- Leads the combustion air of a 38 MW burner from a windbox to the furnace throat, and guides the sleeve that throttles it.
- Datum: the inner face of the burner's front plate, measured toward the furnace. The air pipe is welded to this face.
- The throat's ceramic collar has its face at 985 mm; its bore is 580 mm and its outside 740 mm. The air pipe must keep it in place.
- The sleeve has a bore of 612 mm and is 280 mm long. It covers 366 to 646 mm when shut and slides 280 mm toward the plate to open. Its actuator pushes with up to 3.5 kN, 350 mm off the axis.
- A 580 mm swirler sits inside, from 831 to 971 mm.
- Air: 14 kg/s at 1.2 kg/m³. Of the fan's 35 mbar the throat takes 12.
- The burner is withdrawn through a 770 mm hole. Sea air; about 150 °C.
- 24 a year.

Since a sleeve slides on it, the outside can't be painted, and rust would jam it. So the barrel is stainless steel, 5 mm thick, rolled and seam-welded. Its slots are cut only then: cut in the flat sheet, they would let the bars between them pass the rolls unbent, and a flat bar's edges can stand 62² / (8 × 305) = 1.6 mm proud, which would jam the sleeve. At 610 mm outside it leaves the sleeve 1 mm all round, so the seam must be dressed flush.

It is 985 mm long and ends against the throat's collar, which it keeps from working out.

Air enters through six slots, each 250 mm long and 250 mm wide, from 381 to 631 mm. The shut sleeve overlaps them by 15 mm at each end, and the open one clears them fully. Their 0.375 m² passes the air at 14 / (1.2 × 0.375) = 31 m/s, a velocity head of about 6 mbar.

Six bars, 62 mm wide, remain between the slots. If the sleeve sticks, the actuator's push puts 3,500 / (6 × 62 × 5) = 2 MPa on them, and about 4 MPa more because it is off the axis. It also tips the sleeve, whose ends then press sideways on the barrel, when shut beyond either end of the slots, with 3,500 × 350 / 280 = 4,400 N. The two bars that lie edge-on to this force take a third of it each, and bend with 1,460 × 125 / (5 × 62² / 6) = 57 MPa. Stainless steel yields at about 140 MPa when this hot, so the bars hold while the sleeve is shut.

They don't hold when it sticks part-way open. Its furnace end then lies across the slots and presses on the flat of two bars, with 4,400 / (2 × cos 24°) = 2,400 N each. A third of the way along, this bends them with 2,400 × 250 × 4/27 / (62 × 5² / 6) = 344 MPa. The wall must become 10 mm thick, inward: that leaves 86 MPa, and the swirler still has 5 mm all round.

And the sleeve will stick. Dry stainless steel rubs on stainless steel with a coefficient of about 0.5, so the two ends of the tipped sleeve hold it with 2 × 4,400 × 0.5 = 4,400 N, more than the actuator's push. The sleeve's bore must get a baked PTFE coating: at 0.2 the friction is 1,760 N, and the sleeve slides.

The part in CadQuery (millimetres):

```python
"""Burner barrel.

Z runs from the furnace toward the burner's front plate, whose inner face, the brief's datum, lies at Z = 1191.
"""

from math import sqrt
import cadquery as cq

THROAT_DEPTH = (-240, 140)
THROAT_COLLAR = (740, 60)
WINDBOX_DEPTH = 1175
WINDBOX_T = 6
WINDBOX_FRONT_T = 16
BARREL = (610, 5)
AIR_SLOTS = 6
AIR_SLOT = 250
AIR_SLOT_AT = 685
BURNER_FACE = WINDBOX_DEPTH + WINDBOX_FRONT_T


def chord(radius, offset):
    """Half the chord of a circle at that offset from its centre."""
    return sqrt(radius ** 2 - offset ** 2)


def pipe(size, length):
    d, wall = size
    return cq.Workplane("XY").circle(d / 2).circle(d / 2 - wall).extrude(length)


BARREL_START = THROAT_DEPTH[1] + WINDBOX_T + THROAT_COLLAR[1]

part = pipe(BARREL, BURNER_FACE - BARREL_START).translate((0, 0, BARREL_START))

air_slot = (
    cq.Workplane("XY", origin=(0, 0, AIR_SLOT_AT))
    .polyline([(0, 0)] + [(chord(BARREL[0], AIR_SLOT), side * AIR_SLOT) for side in (-1, 1)])
    .close()
    .extrude(AIR_SLOT / 2, both=True)
)
for i in range(AIR_SLOTS):
    part = part.cut(air_slot.rotate((0, 0, 0), (0, 0, 1), (180 + 360 * i) / AIR_SLOTS))

result = part
```
